- Job: half of the swinging arm that carries a robot vacuum's drive wheel, gears and motor.
- Datum: wheel axis x = 0, pivot axis x = 52.8, y up; z = 0 at the cover's face, rising toward the wheel. Millimetres.
- Wheel: 70 across, from z 15.2. Its gear, 34.4 across, turns in a ball bearing 8 × 16 × 5 at z 8.2.
- Two gears, 26 across, on 2 mm pins fixed in the cover at x 20.4 and 36.6; tops at z 7.8 and 12.1.
- Motor on the pivot axis: 24.4 × 30.8, face at z 14.2, M2.5 holes 17 apart.
- Cover's screw posts: 4.8 across, 7.5 high, at (−15.6, ±15.6) and (40, −18.3).
- Chassis: 28.4 bore on the pivot axis, z 34.7 to 36.7; stop 19.6 above the wheel axis; slot round the lever, z −0.5 to 3.5, whose end stops it 17.6 from the pivot when the wheel hangs.
- From the pivot, 67° above x: spring hook at 23 (z 1.5, 12.5 N), switch plunger at 20 (z 8.4).
- 17 N at the tyre, 0.5 N m, 30° swing, dust. 60,000 a year.

The case holds bearing, pins and motor in line and is also the pivot. I mould it in ABS, open toward the cover, so all seats form along one pull.

- **Pivot:** a sleeve round the motor, about 28 mm across, turns in the chassis bore. The motor needs no room of its own and only turns on its axis, 30° with the arm, so its leads need slack for that.
- **Bearing:** a moulded bore strays too far for a press fit. It is 16.2 mm wide, and six crush ribs grip the ring at 15.9. A lip with a 13.6 mm hole keeps the bearing in.
- **Pins:** the first has a round hole, the second a slot with 0.5 mm of play along the arm. Case and cover then go together however each shrinks.
- **Outline:** 19.6 mm round the wheel axis, so it meets the stop; the wall of 1.7 clears the large gear.
- **Lever:** 6 × 3 mm. The spring bends it at the case's edge with 12.5 × 8.5 = 106 N mm, about 6 MPa. A 4 mm pin on it works the switch. The lever is also the lower stop: with the wheel hanging, it rests on the slot's end 17.6 − 14.5 = 3.1 mm from the case's edge, which pushes against the spring.

CAD program (CadQuery, mm):

```python
"""Left arm case."""

from math import acos, cos, degrees, radians, sin, tan
import cadquery as cq


def polar(radius, angle, centre=(0, 0)):
    return centre[0] + radius * cos(radians(angle)), centre[1] + radius * sin(radians(angle))


def slope(angle):
    return tan(radians(angle))


THIN = 1.6
DRAFT = 0.6
LAND = 2.8
THIN_FILLET = THIN / 2
SMALL_CLEAR = 2.5
MODULE = 0.6
PINION, WHEEL_TEETH, BIG = 12, 56, 42
STAGE, LAST_STAGE = (MODULE * teeth / 2 for teeth in (PINION + BIG, PINION + WHEEL_TEETH))
CASE = 1.8
ROOM = 12.4
PIN = 2
BEARING_D = 16
BEARING_W = 5
ARM_BEARING = 8.2
MOTOR_HOLES = 8.5
PIN_SLOT, GEAR_GATE = 0.5, 2.8  # the lengthwise play of a wheel arm's second gear pin; a gear's gate, from its axis
ARM_AXES = [(0, 0), (LAST_STAGE, 0), (LAST_STAGE + STAGE, 0), (LAST_STAGE + 2 * STAGE, 0)]
ARM_TILT = 8
ARM_SWING = 30
ARM_R = 19.6
SLEEVE_D = 28
ARM_SCREWS, ARM_EAR, LEVER, LEVER_W, TRIP_R, TRIP_D = [(-15.6, 15.6), (-15.6, -15.6), (40, -18.3)], 9.3, 23, 6, 20, 4

top, motor, lean = ROOM + CASE, ARM_AXES[3], 90 - ARM_TILT - ARM_SWING / 2


def level(z):
    return cq.Workplane("XY", origin=(0, 0, z))


def pegs(d, points, start, end, draft=DRAFT):
    """Round pegs from the level start, where they have their size, to the level end, narrowing by the draft."""
    run = end - start
    tip = d / 2 - abs(run) * slope(draft)
    peg = cq.Solid.makeCone(d / 2, tip, abs(run), cq.Vector(0, 0, start), cq.Vector(0, 0, run))
    return cq.Workplane("XY").pushPoints(points).eachpoint(lambda loc: peg.moved(loc))


def turned(*profile, at=(0, 0)):
    """A profile of (radius, z) revolved about an upright axis."""
    return cq.Workplane("XZ", origin=(*at, 0)).polyline(profile).close().revolve(360, (0, 0), (0, 1))


def bore(d, axis, mouth, floor, lead=0.3):
    """A seat with a lead-in chamfer; a deep one has draft down to a straight land at its floor."""
    r, deep, way = d / 2, abs(floor - mouth), 1 if floor > mouth else -1
    run = deep - LAND - lead
    wide = r + max(run * slope(DRAFT), 0.04) if run > 0.3 else r
    profile = [(0, 0), (wide + lead, 0), (wide, lead), *([(r, deep - LAND)] if run > 0.3 else []), (r, deep), (0, deep)]
    return turned(*((x, mouth + way * depth) for x, depth in profile), at=axis)


def scar_ring(axis, face):
    """A groove in the face beside a gear, in which the scar of its gate runs free."""
    core = pegs(2 * GEAR_GATE - 1.6, [axis], face, face + 0.5, -DRAFT)
    return pegs(2 * GEAR_GATE + 2, [axis], face, face + 0.5).cut(core)


def arm_outline(inset):
    """The belt line round the bearing and the motor."""
    r, s = ARM_R - inset, SLEEVE_D / 2 + 0.5 - inset
    angle = degrees(acos((r - s) / motor[0]))
    return (
        cq.Workplane("XY")
        .moveTo(*polar(r, angle))
        .threePointArc((-r, 0), polar(r, -angle))
        .lineTo(*polar(s, -angle, motor))
        .threePointArc((motor[0] + s, 0), polar(s, angle, motor))
        .close()
    )


# lever for the spring
lever = (
    cq.Workplane("XY")
    .pushPoints([polar((LEVER + 0.5) / 2, lean, motor)])
    .slot2D(LEVER + 0.5 + LEVER_W, LEVER_W, lean)
    .extrude(3)
    .cut(cq.Workplane("XY").pushPoints([polar(LEVER, lean, motor)]).circle(1.1).extrude(3))
)

room = arm_outline(1.7).extrude(ROOM, taper=DRAFT).faces(">Z").edges().fillet(CASE / 2)

sleeve = turned(
    (0, ROOM),
    (SLEEVE_D / 2 + 0.2, ROOM),
    (SLEEVE_D / 2 + 0.2, top),
    (SLEEVE_D / 2 - 0.04, top + 22.7),
    (12.95, top + 22.7),
    (12.7, top),
    (0, top),
    at=motor,
).edges(cq.selectors.RadiusNthSelector(0)).fillet(THIN_FILLET)

case = (
    arm_outline(0)
    .extrude(top, taper=DRAFT)
    .union(pegs(7.6, ARM_SCREWS, 0, ARM_EAR))
    .union(lever)
    .union(pegs(TRIP_D, [polar(TRIP_R, lean, motor)], 3, 10))  # its pin works the drop switch
    .cut(room)
    .union(sleeve)
    .union(pegs(20, [(0, 0)], ROOM + 1, ARM_BEARING))
    .edges(cq.selectors.BoxSelector((-11, -11, ROOM - 0.1), (11, 11, ROOM + 0.1), boundingbox=True))
    .fillet(CASE / 2)
    .union(pegs(5, [ARM_AXES[1]], ROOM, 8))
    .cut(scar_ring(ARM_AXES[1], 8))
    .cut(scar_ring(ARM_AXES[2], ROOM))
)

# A moulded bore strays too far for a bearing, so it is wide, and six crush ribs grip the ring.
seat = ARM_BEARING + BEARING_W
ribs = [polar((BEARING_D - 0.1) / 2 + 0.6, 15 + 60 * k) for k in range(6)]
case = (
    case.cut(bore(BEARING_D + 0.2, (0, 0), ARM_BEARING, seat))
    .union(pegs(1.2, ribs, seat, seat - 4))
    .cut(level(ARM_BEARING).circle(6.8).extrude(top - ARM_BEARING))  # the lip keeps the bearing in
    .cut(bore(PIN + 0.05, ARM_AXES[1], 8, top))
)

# the second pin stands in its long seat in the cover, and here in a slot toward the first: the two locate the case, however each moulding shrinks
x = ARM_AXES[2][0]
case = (
    case.cut(level(ROOM).pushPoints([ARM_AXES[2]]).slot2D(PIN_SLOT + PIN + 0.05, PIN + 0.05).extrude(CASE))
    .edges(cq.selectors.BoxSelector((x - 1.6, -1.3, ROOM - 0.1), (x + 1.6, 1.3, ROOM + 0.1), boundingbox=True))
    .chamfer(0.3)
)

# the hole for the motor's boss, wide enough to pass its shaft, and those of its two screws
motor_holes = [polar(side * MOTOR_HOLES, 90, motor) for side in (1, -1)]
case = (
    case.cut(bore(6.5, motor, top, ROOM))
    .cut(level(ROOM).pushPoints(motor_holes).circle(2.7 / 2).extrude(CASE))
    .cut(pegs(5.1, ARM_SCREWS, 0, ARM_EAR - CASE))
    .cut(level(ARM_EAR - CASE).pushPoints(ARM_SCREWS).circle(SMALL_CLEAR / 2).extrude(CASE))
)

result = case
```
